Eight ceramic wire rollers on ball bearings of 8 mm bore sit side by side between two 6 mm cheeks, also bored 8 mm, at the top of a coil winder's mast, and a single axle must carry them all from one end. Outward from the mast's face, the inner cheek begins at 18.5 mm, the rollers follow at a pitch of 9.6 mm with their centres from 29.3 to 96.5 mm, and the outer cheek ends at 107.3 mm; the mast is 10 mm thick and has an M6 thread. Wire at up to 30 N comes up to one roller and goes down again, which loads it with 60 N, the cheeks must be free to be set at any angle before they are locked, and the yearly need is 500.

The axle is a cantilever, and its weakest place is where it enters the mast. The M6 stud ends in a thread relief 4.6 mm thick, so that the shoulder pulls up flat. On the inner roller, 60 N gives 60 × 29.3 / 9.56 = 184 MPa there; on the outermost it would be 606 MPa. I therefore take 42CrMo4 toughened to 32 HRC, and thick wire belongs on the inner roller.

A collar 10 mm in diameter and 18.5 mm long sets the inner cheek's distance and gives it a shoulder. Two flats 8 mm apart on the collar take a spanner.

Beyond it the journal is plain, 88.8 mm long, and ends flush with the outer cheek. It is ground to 7.96 mm, so bearings and cheeks slide on and the cheeks can be turned to any angle. The axle is chrome-plated.

CAD program (OpenSCAD, mm):

```openscad
// Roller axle.

$fn = 96;

SLIP = 0.04;  // taken off a shaft that slides into its bore
RELIEF_L = 2;
AXLE_D = 8;
AXLE_COLLAR = 18.5;
AXLE_COLLAR_D = 10;
AXLE_STUD = 9.5;
AXLE_STUD_D = 6;
AXLE_STUD_PITCH = 1;
AXLE_FLATS = [8, 3, 8];  // spanner flats: across, from the shoulder, long
AXLE_CHAMFER = 0.7;
ROLLERS = 8;
ROLLER_PITCH = 9.6;
HEAD_CHEEK_T = 6;
HEAD_GAP = ROLLERS * ROLLER_PITCH;

// The step of a turned piece in which a thread runs out.
function relief_d(d, pitch) = d - 1.4 * pitch;

module turned_axle() {
    stud_r = AXLE_STUD_D / 2;
    relief_r = relief_d(AXLE_STUD_D, AXLE_STUD_PITCH) / 2;
    collar_r = AXLE_COLLAR_D / 2;
    shaft_r = (AXLE_D - SLIP) / 2;
    top = AXLE_COLLAR + HEAD_GAP + 2 * HEAD_CHEEK_T;
    c = AXLE_CHAMFER;

    rotate_extrude()
        polygon([
            [0, -AXLE_STUD],
            [stud_r - c, -AXLE_STUD],
            [stud_r, -AXLE_STUD + c],
            [stud_r, -RELIEF_L],
            [relief_r, -RELIEF_L],
            [relief_r, 0],
            [collar_r, 0],
            [collar_r, AXLE_COLLAR],
            [shaft_r, AXLE_COLLAR],
            [shaft_r, top - c],
            [shaft_r - c, top],
            [0, top]
        ]);
}

difference() {
    turned_axle();
    for (side = [-1, 1])
        translate([side * (AXLE_FLATS[0] + 4) / 2, 0, AXLE_FLATS[1] + AXLE_FLATS[2] / 2])
            cube([4, 12, AXLE_FLATS[2]], center = true);
}
```
